This is the last gear before a delivery robot's drive wheel, and it has to turn 6.5 times slower than its pinion. The pinion has 14 teeth of module 1.5 at 20 degrees, a profile shift of +0.3 and a face 18 mm wide; the shafts are 78.75 mm apart. The gear sits on a 20.03 mm seat against a shoulder, which lies 1 mm inside one end of the pinion's face, with 22 mm of seat length and a 6 × 6 × 20 mm parallel key. It runs in grease at 86 rpm, inside a round chamber of 72 mm radius. Driving torque peaks at 55 N m, and the parking brake can load it with 91 N m at rest. Forty are needed each year.

A ratio of 6.5 on 14 teeth means 91 teeth. The pinion's +0.3 shift is answered with −0.3 here, which keeps the 78.75 mm centre distance. The tip diameter comes to 138.6 mm, with 2.7 mm to spare in the chamber.

The face is 15 mm wide, so it stays within the pinion's 18 mm. At 91 N m the teeth carry 91 / 0.06825 = 1,333 N. I use 16MnCr5, hobbed and then case-hardened against wear; the bore is ground afterwards, because hardening distorts it.

A 36 mm hub extends 7 mm beyond the teeth, so the bore fills the whole 22 mm seat and covers the key. The keyway is broached.

Six 24 mm holes in the disc take out about 0.3 kg and still leave some 12 mm of solid rim under the teeth.

The model, in build123d:

```python
"""Output gear. Its axis is z; the shaft's shoulder lies at z = -11, and the hub points to -z."""

import math
from build123d import *

SHIFT = 0.3
BACKLASH = 0.08
OUTPUT_MODULE = 1.5
OUTPUT_TEETH = 91
OUTPUT_GEAR_Z = (-26, -11)
OUTPUT_GEAR_HUB = -33
GEAR_KEY = (6, 20, -22)
KEYWAYS = {5: (3, 2.3), 6: (3.5, 2.8)}  # DIN 6885: depth in the shaft and in the hub


def polar(r, angle):
    return Vector(r * math.cos(math.radians(angle)), r * math.sin(math.radians(angle)))


def tan(angle):
    return math.tan(math.radians(angle))


def cos(angle):
    return math.cos(math.radians(angle))


def block(x0, x1, y0, y1, z0, z1):
    return Solid.make_box(x1 - x0, y1 - y0, z1 - z0, Plane((x0, y0, z0)))


def chamfered(corners):
    """An outline from corners (x, y) or (x, y, chamfer)."""
    points = []
    for k, corner in enumerate(corners):
        here = Vector(corner[:2])
        ways = [(Vector(corners[n % len(corners)][:2]) - here).normalized() for n in (k - 1, k + 1)]
        points += [here + way * corner[2] for way in ways] if len(corner) > 2 else [here]
    return [(p.X, p.Y) for p in points]


def turned(section):
    """A solid about z from a half section of corners (r, z) or (r, z, chamfer)."""
    with BuildPart() as body:
        with BuildSketch(Plane.XZ):
            Polygon(*chamfered(section), align=None)
        revolve(axis=Axis.Z)
    return body.part


def teeth(module, count, shift):
    """The outline of an involute gear of 20 degrees, with a tooth on +x."""
    pitch = module * count / 2
    base, tip, root = pitch * cos(20), pitch + module * (1 + shift), pitch - module * (1.25 - shift)
    involute = lambda r: math.degrees(math.sqrt(max(r / base, 1) ** 2 - 1) - math.acos(min(base / r, 1)))
    half = lambda r: math.degrees((module * (math.pi / 2 + 2 * shift * tan(20)) - BACKLASH) / 2 / pitch) + involute(pitch) - involute(r)
    foot = max(base, root + 0.3 * module)
    heel = half(foot) + math.degrees(0.2 * module / root)
    with BuildLine() as tooth:
        for way in (-1, 1):
            Line(polar(root, way * heel), polar(foot, way * half(foot)))
            ThreePointArc(*(polar(r, way * half(r)) for r in (foot, (foot + tip) / 2, tip)))
        Line(polar(tip, -half(tip)), polar(tip, half(tip)))
        Line(polar(root, heel), polar(root, 360 / count - heel))
    return Face(Wire([edge.rotate(Axis.Z, 360 * k / count) for k in range(count) for edge in tooth.edges()]))


def keyway(width, bore):
    """The room of a keyway through a hub, on the side of +x."""
    return block(0, bore / 2 + KEYWAYS[width][1], -width / 2, width / 2, -100, 100)


GEAR_BORE = 20


def tip_r(module, count, shift):
    return module * (count / 2 + 1 + shift)


def toothed(section, module, count, shift, span):
    """A turned blank with its teeth cut between two heights."""
    with BuildPart() as gear:
        add(turned(section))
        with BuildSketch(Plane.XY.offset(span[0])):
            Circle(tip_r(module, count, shift) + 2)
            add(teeth(module, count, shift), mode=Mode.SUBTRACT)
        extrude(amount=span[1] - span[0], mode=Mode.SUBTRACT)
    return gear.part


def gear_section(tip, bore, span, hub):
    return [(bore / 2, hub, 0.5), (bore / 2 + 8, hub, 0.5), (bore / 2 + 8, span[0]), (tip, span[0]), (tip, span[1]), (bore / 2, span[1], 0.6)]


OUTPUT_GEAR_SECTION = gear_section(tip_r(OUTPUT_MODULE, OUTPUT_TEETH, -SHIFT), GEAR_BORE, OUTPUT_GEAR_Z, OUTPUT_GEAR_HUB)
GEAR_HOLES, GEAR_HOLE_D = [polar(42, a) for a in range(30, 360, 60)], 24

with BuildPart() as gear:
    add(toothed(OUTPUT_GEAR_SECTION, OUTPUT_MODULE, OUTPUT_TEETH, -SHIFT, OUTPUT_GEAR_Z))
    add(keyway(GEAR_KEY[0], GEAR_BORE), mode=Mode.SUBTRACT)
    with Locations(*GEAR_HOLES):
        Hole(GEAR_HOLE_D / 2)

result = gear.part
```
